A small robot arm stands on this part, which also houses its controller and first drive. Measured from the turning axis at bench level, x forward, it meets four M8 screws on a 200 mm square and 8 mm dowels at x −126, y ±109. The first reducer's flange (115 mm, twelve M4 screws on 102) sits at height 236, with its 90 mm body below and a 120 × 8 mm seal ending at height 259. At that height a stop needs an arc slot at the back: radius 66, 7 wide, 10 deep, 127 long, with a 7.5 mm eye at each end. A steel dog lies in it between two buffers, whose heels are pressed into the eyes. A 4 mm gauge key, which sets the joint's zero, needs a notch 3 deep in the rim on the right.

Inside go a 60 mm square motor 81 mm behind the axis and a 170 × 85 × 42 supply. A 142 × 170 connector plate closes the back at x −174, and two 60 mm air filters sit on the right wall. It bears 157 N m of twist and 230 N m of tilt in dusty halls, within 300 mm of width; 1,500 a year.

The part is a deep box with a precise seat on top, so it is sand-cast in A356 round one core and milled only where something mates. The walls are 10 mm thick and lean 1.1° for the mould. Only the back face is plumb: it is cast leaning too, with 2 to 6 mm to spare, and milled to x −174 for the connector plate.

The foot is 253 × 238 mm and 18 thick. On the diagonal, 230 N m puts 230 ÷ (2 × 0.141) = 0.8 kN on one M8 screw. The sole is milled first and the reducer's seat from it, so that the turning axis stands square to the bench.

The neck is 146 mm across. The stop's slot reaches a radius of 69.5, and 69.75 at its eyes, which would leave only 3.25 mm of metal, so the neck is thickened to 7 mm behind the slot. The rear window is 122 × 148, smaller than the connector plate, whose screws go into the rim around it. Two cored 54 mm vents open under the filters. The supply goes in from below, through an opening that a plate closes in a 7 mm recess.

The model, in FreeCAD:

```python
"""Base."""

import math
import FreeCAD as App
import Part
from FreeCAD import Vector

DRAFT = 1.5  # degrees, on the foot and the cored openings; the walls and neck have BASE_DRAFT
STOCK = 2  # on cast faces that are machined
BASE_WALL = 10
FOOT_FRONT, FOOT_BACK, FOOT_HALF, FOOT_T, FOOT_CORNER = 117, -136, 119, 18, 8
BASE_PLAN = [(0, 0, 94), (-152, 61, 28), (-152, -61, 28)]
BASE_TOP, BASE_BEVEL, BASE_DRAFT, BASE_BLEND, NECK_R = 222, 13, 1.1, 6, 73


def polar(r, degrees, about=(0, 0)):
    return (about[0] + r * math.cos(math.radians(degrees)), about[1] + r * math.sin(math.radians(degrees)))


def ring(d, count, start=0, about=(0, 0)):
    return [polar(d / 2, start + 360 * k / count, about) for k in range(count)]


def corners(w, h, about=(0, 0)):
    return [(about[0] + i * w / 2, about[1] + j * h / 2) for i, j in ((1, 1), (-1, 1), (-1, -1), (1, -1))]


def behind(x, y=0, z=0):
    """Looking back; its own x and y are the link's -Y and Z."""
    return App.Placement(Vector(x, y, z), App.Rotation(Vector(0, -1, 0), Vector(0, 0, 1), Vector(-1, 0, 0), "ZXY"))


def above(z, x=0, y=0):
    return App.Placement(Vector(x, y, z), App.Rotation())


def below(z, x=0, y=0):
    """Looking down; its own x and y are the link's X and -Y."""
    return App.Placement(Vector(x, y, z), App.Rotation(Vector(1, 0, 0), 180))


def placed(shape, plane):
    return shape.transformed(plane.toMatrix())


def line(p, q):
    return Part.LineSegment(Vector(*p), Vector(*q)).toShape()


def arc(p, q, s):
    return Part.Arc(Vector(*p), Vector(*q), Vector(*s)).toShape()


def outline(circles, inset=0):
    """The wire of a band laid round the circles."""
    circles = [((x, y), r - inset) for x, y, r in circles]
    runs = []
    for (a, ra), (b, rb) in zip(circles, circles[1:] + circles[:1]):
        dx, dy = b[0] - a[0], b[1] - a[1]
        out = math.degrees(math.atan2(dy, dx) - math.acos((ra - rb) / math.hypot(dx, dy)))
        runs.append((a, ra, b, rb, out))
    edges = []
    for (a, ra, b, rb, out), following in zip(runs, runs[1:] + runs[:1]):
        sweep = (following[4] - out) % 360
        q = polar(rb, out, b)
        edges += [line(polar(ra, out, a), q), arc(q, polar(rb, out + sweep / 2, b), polar(rb, out + sweep, b))]
    return Part.Wire(edges)


def rounded_box(x0, x1, y0, y1, r):
    return [(x1 - r, y1 - r, r), (x0 + r, y1 - r, r), (x0 + r, y0 + r, r), (x1 - r, y0 + r, r)]


def lean(height, degrees=DRAFT):
    return abs(height) * math.tan(math.radians(degrees))


def drafted(z, circles, height, inset=0, degrees=DRAFT):
    """An outline that rises from z and narrows by its draft."""
    bottom = placed(outline(circles, inset), above(z))
    top = placed(outline(circles, inset + lean(height, degrees)), above(z + height))
    return Part.makeLoft([bottom, top], True, True)


def boss(plane, r, height, at=(0, 0), degrees=DRAFT):
    """A round boss that rises from the plane and narrows by its draft."""
    return placed(Part.makeCone(r, r - lean(height, degrees), height), plane * above(0, *at))


def edges_on(shape, z):
    found = []
    for e in shape.Edges:
        first, last = e.FirstParameter, e.LastParameter
        if all(abs(e.valueAt(first + t * (last - first)).z - z) < 1e-3 for t in (0, 0.4, 1)):
            found.append(e)
    return found


def base_skin(wall=0):
    top = BASE_TOP - wall
    skin = drafted(-STOCK, BASE_PLAN, top - BASE_BEVEL + STOCK, wall, BASE_DRAFT)
    bevel = drafted(top - BASE_BEVEL, BASE_PLAN, BASE_BEVEL, wall + lean(top - BASE_BEVEL + STOCK, BASE_DRAFT), 40)
    skin = skin.fuse(bevel).removeSplitter()
    return skin.makeFillet(6, edges_on(skin, top) + edges_on(skin, top - BASE_BEVEL))


PITCH = {3: 0.5, 4: 0.7, 5: 0.8, 6: 1, 8: 1.25, 12: 1.75}  # ISO 261 coarse
LEAD_IN = 0.5
DRILL_POINT = 0.3


def turned(plane, profile):
    """A solid of revolution about the plane's normal, from (radius, height) corners."""
    section = Part.Face(Part.makePolygon([Vector(r, 0, z) for r, z in profile + profile[:1]]))
    return placed(section.revolve(Vector(0, 0, 0), Vector(0, 0, 1), 360), plane)


def pocket(floor, shape, height):
    """A straight pocket above its floor: round if the shape is a diameter, else a band round circles."""
    if isinstance(shape, list):
        return placed(Part.Face(outline(shape)).extrude(Vector(0, 0, height)), floor)
    return placed(Part.makeCylinder(shape / 2, height), floor)


def bore(floor, d, h):
    r = d / 2
    return turned(floor, [(0, 0), (r, 0), (r, h - LEAD_IN), (r + LEAD_IN, h), (0, h)])


def holes(face, points, d, depth, tap=False):
    r, start = d / 2, 1.5
    profile = [(0, start), (r, start), (r, -depth), (0, -depth - DRILL_POINT * d)]
    if tap:
        core, drilled = d - PITCH[d], depth + 3 * PITCH[d]
        profile[3:] = [(core / 2, -depth), (core / 2, -drilled), (0, -drilled - DRILL_POINT * core)]
    return [turned(face * above(0, *p), profile) for p in points]


def block(x0, x1, y0, y1, z0, z1):
    return Part.makeBox(x1 - x0, y1 - y0, z1 - z0, Vector(x0, y0, z0))


SIZE_25 = {"od": 115, "pcd": 102, "n": 12, "m": 4, "body": 90, "out": 21, "seal_out": 120}
RIM_PROUD = 2
SEAL_W = 8
SEAT_WALL = 11
ZERO_NOTCH = (68.5, 270)  # radius and angle
NOTCH_W, NOTCH_DEPTH = 4, 3
J1_OUTPUT = 257
J1_SEAT = above(J1_OUTPUT - SIZE_25["out"])  # under the reducer's flange
STOP_R, STOP_ANGLE, STOP_BUFFER, STOP_HIGH = 66, 180, 42.5, 10  # the dog's radius and angle; the buffer's length and height
STOP_W = 6
STOP_PLAY = 0.5
STOP_EYE = 7.5
DOG_FOOT = 42
DOG_PLAY = 0.05
TRACK_WALL = 7
TRACK_W = STOP_W + 2 * STOP_PLAY
TRACK_SWEEP = math.degrees((DOG_FOOT + 2 * (DOG_PLAY + STOP_BUFFER) - TRACK_W) / STOP_R)
FLANGE_THREAD = {3: 7, 4: 8}


def arc_slot(width, eyes=None):
    """The stop track in plan, with round ends or with wider eyes at its ends."""
    start, end = STOP_ANGLE - TRACK_SWEEP / 2, STOP_ANGLE + TRACK_SWEEP / 2
    outer, inner, cap = STOP_R + width / 2, STOP_R - width / 2, (eyes or width) / 2

    def mouth(r):
        """The angle from an eye's centre to where it meets the side at r."""
        return math.degrees(math.acos((r**2 + STOP_R**2 - cap**2) / (2 * r * STOP_R))) if eyes else 0

    a, b = polar(outer, start + mouth(outer)), polar(outer, end - mouth(outer))
    c, d = polar(inner, end - mouth(inner)), polar(inner, start + mouth(inner))
    return Part.Wire([
        arc(a, polar(outer, STOP_ANGLE), b),
        arc(b, polar(cap, end + 90, polar(STOP_R, end)), c),
        arc(c, polar(inner, STOP_ANGLE), d),
        arc(d, polar(cap, start - 90, polar(STOP_R, start)), a),
    ])


def arc_pad(z, width, height, degrees=DRAFT):
    """An arc as cast: it narrows by its draft."""
    bottom = placed(arc_slot(width), above(z))
    top = placed(arc_slot(width - 2 * lean(height, degrees)), above(z + height))
    return Part.makeLoft([bottom, top], True, True)


def stop_track(rim):
    return placed(Part.Face(arc_slot(TRACK_W, STOP_EYE)).extrude(Vector(0, 0, STOP_HIGH + 1)), rim * above(-STOP_HIGH))


def zero_notch(face):
    r, angle = ZERO_NOTCH
    return pocket(face * above(-NOTCH_DEPTH), [(*polar(r + out, angle), NOTCH_W / 2) for out in (NOTCH_W / 2, 9)], NOTCH_DEPTH)


def flange_points(unit):
    return ring(unit["pcd"], unit["n"], 180 / unit["n"])


def socket_core(unit, seat, wall=SEAT_WALL + 4):
    top, across, inner = unit["out"] + RIM_PROUD + STOCK + 4, unit["od"] / 2 - STOCK + 0.5, unit["body"] / 2 - STOCK
    return turned(seat, [(0, top), (across, top), (across, STOCK + 2), (across - 2, STOCK), (inner, STOCK), (inner, -wall), (0, -wall)])


def socket_cuts(unit, seat, across, wall=SEAT_WALL + 0.5):
    rim = unit["out"] + RIM_PROUD
    return [
        pocket(seat * above(rim), across, STOCK + 2),  # rim
        pocket(seat, unit["od"] + 1.5, rim),  # flange seat
        bore(seat * above(rim - SEAL_W), unit["seal_out"], SEAL_W),  # seal bore
        bore(seat * above(-wall), unit["body"], wall),  # reducer bore
        zero_notch(seat * above(rim)),
        *holes(seat, flange_points(unit), unit["m"], FLANGE_THREAD[unit["m"]], tap=True),  # flange
        stop_track(seat * above(rim)),
    ]


BOLT_SQUARE, BOLT_HOLE, FOOT_DOWELS, DATUM_W = 200, 11, [(-126, 109), (-126, -109)], 96
NECK_TOP = J1_OUTPUT + RIM_PROUD
BOTTOM_RECESS, BOTTOM_INSET, BOTTOM_OPENING = 7, 7, 20
BOTTOM_PLAN = [(x + 6 * (x < 0), y, r) for x, y, r in BASE_PLAN]
BOTTOM_SCREWS = [(81, 0), (0, 81), (0, -81), (-100, 77), (-100, -77), (-161, 0)]
PANEL_X, PANEL_Z, PANEL_WALL, PANEL_WINDOW = -174, 112, 10, (122, 148)
PANEL_FACE = behind(PANEL_X, 0, PANEL_Z)
PANEL_SCREWS = corners(132, 156) + ring(132, 2)
EARTH_PAD, BASE_EARTH = below(FOOT_T), [(-40, 61), (-20, 61)]  # a bare pad for the earth wires
FAN_PITCH = 50
VENT_X, VENT_Z, VENT_PITCH, VENT_D = -55, 92, 66, 54
BASE_SIDE = math.degrees(math.atan2(BASE_PLAN[2][1], BASE_PLAN[2][0]) + math.acos((BASE_PLAN[0][2] - BASE_PLAN[2][2]) / math.hypot(*BASE_PLAN[2][:2]))) + 90
VENT_FACE = (
    App.Placement(Vector(0, 0, 0), App.Rotation(Vector(0, 0, 1), BASE_SIDE))
    * App.Placement(Vector(VENT_X, -BASE_PLAN[0][2], -STOCK), App.Rotation(Vector(1, 0, 0), 90 - BASE_DRAFT))
    * above(0, 0, VENT_Z)
)
VENTS = ring(VENT_PITCH, 2, 90)
BASE_JIG_HOLES = [
    *holes(PANEL_FACE, PANEL_SCREWS, 4, 7, tap=True),  # connector plate
    *holes(VENT_FACE, [p for at in VENTS for p in corners(FAN_PITCH, FAN_PITCH, at)], 4, BASE_WALL + 0.5),  # filter, tapped through
]
BASE_CUTS = [
    pocket(below(0), rounded_box(-200, 135, -135, 135, 10), STOCK + 1),  # sole
    pocket(below(BOTTOM_RECESS), [(x, y, r - BOTTOM_INSET) for x, y, r in BOTTOM_PLAN], BOTTOM_RECESS),  # bottom plate recess
    pocket(below(FOOT_T + 1), rounded_box(FOOT_FRONT - 2.2, FOOT_FRONT + 22, -DATUM_W / 2 - 5, DATUM_W / 2 + 5, 10.5), FOOT_T + 1),  # front datum
    *holes(below(BOTTOM_RECESS), BOTTOM_SCREWS, 4, 7, tap=True),  # bottom plate
    *holes(below(0), corners(BOLT_SQUARE, BOLT_SQUARE), BOLT_HOLE, FOOT_T + 1),  # foot
    *holes(below(0), FOOT_DOWELS, 8, FOOT_T + 2),  # foot dowels, reamed
    pocket(EARTH_PAD, [(*p, 10.5) for p in BASE_EARTH], STOCK + 1),  # earth pad
    *holes(EARTH_PAD, BASE_EARTH, 4, 7, tap=True),  # earth
    *socket_cuts(SIZE_25, J1_SEAT, 2 * NECK_R + 10, wall=SEAT_WALL + 4),
]


def front_blend():
    root = BASE_PLAN[0][2] - lean(FOOT_T + STOCK, BASE_DRAFT) - 0.3
    x0, x1 = root - 2, root + BASE_BLEND
    z0, z1 = FOOT_T - 1.1, FOOT_T + BASE_BLEND - 0.1
    mx, mz = polar(BASE_BLEND, 225, (x1, z1))
    # drawn at the back, so that the seam is buried in the base
    sides = Part.makePolygon([Vector(-x, 0, z) for x, z in ((root, z1), (x0, z1), (x0, z0), (x1, z0), (x1, z1 - BASE_BLEND))])
    hollow = arc((-x1, 0, z1 - BASE_BLEND), (-mx, 0, mz), (-root, 0, z1))
    return Part.Face(Part.Wire(sides.Edges + [hollow])).revolve(Vector(0, 0, 0), Vector(0, 0, 1), 360)


def base_outside():
    base = drafted(-STOCK, rounded_box(FOOT_BACK, FOOT_FRONT, -FOOT_HALF, FOOT_HALF, FOOT_CORNER), FOOT_T + STOCK)
    base = base.makeFillet(2, edges_on(base, FOOT_T))
    base = base.fuse(base_skin()).removeSplitter()
    base = base.fuse(front_blend()).removeSplitter()  # blend from the foot into the round front
    neck = NECK_TOP + STOCK - BASE_TOP + 1
    round_neck = boss(above(BASE_TOP - 1), NECK_R + lean(neck, BASE_DRAFT), neck, degrees=BASE_DRAFT)
    # the seam is turned to the back, under the track's pad
    base = base.fuse(round_neck.rotated(Vector(0, 0, 0), Vector(0, 0, 1), 180)).removeSplitter()
    base = base.makeFillet(2, [e for e in edges_on(base, BASE_TOP) if e.isClosed()])
    # the neck is thicker behind the stop track
    pad = arc_pad(BASE_TOP - 1, TRACK_W + 2 * (TRACK_WALL + lean(neck, BASE_DRAFT)), neck, BASE_DRAFT)
    base = base.fuse(pad).removeSplitter()
    return base.cut(block(PANEL_X - 20, PANEL_X, -FOOT_HALF, FOOT_HALF, -STOCK - 1, BASE_TOP + 1))


def base_inside():
    w, h = PANEL_WINDOW
    room = base_skin(BASE_WALL)
    room = room.common(block(PANEL_X + PANEL_WALL, FOOT_FRONT, -FOOT_HALF, FOOT_HALF, FOOT_T, BASE_TOP))
    room = room.fuse(drafted(-STOCK - 4, BOTTOM_PLAN, FOOT_T + 10, BOTTOM_OPENING))
    pad = [(*p, 6) for p in BASE_EARTH] + [(x, y + 25, 6) for x, y in BASE_EARTH[::-1]]
    room = room.cut(pocket(EARTH_PAD * above(STOCK - 14), pad, 14))
    openings = [pocket(PANEL_FACE * above(-PANEL_WALL - 1), rounded_box(-w / 2, w / 2, -h / 2, h / 2, 4), 12 + PANEL_WALL + 1)]
    openings += [boss(VENT_FACE * above(-BASE_WALL - 2), VENT_D / 2, BASE_WALL + 3, at) for at in VENTS]
    openings.append(socket_core(SIZE_25, J1_SEAT, wall=30))
    openings.append(turned(J1_SEAT, [(0, -SEAT_WALL - 2), (NECK_R - 16, -SEAT_WALL - 2), (NECK_R - 7, -SEAT_WALL - 15), (0, -SEAT_WALL - 15)]))
    for opening in openings:
        room = room.fuse(opening)
    return room.removeSplitter()


outside = base_outside()
inside = base_inside()
cuts = BASE_CUTS + BASE_JIG_HOLES

casting = outside.cut(inside)
for cut in cuts:
    casting = casting.cut(cut)

result = casting.removeSplitter()
Part.show(result)
```
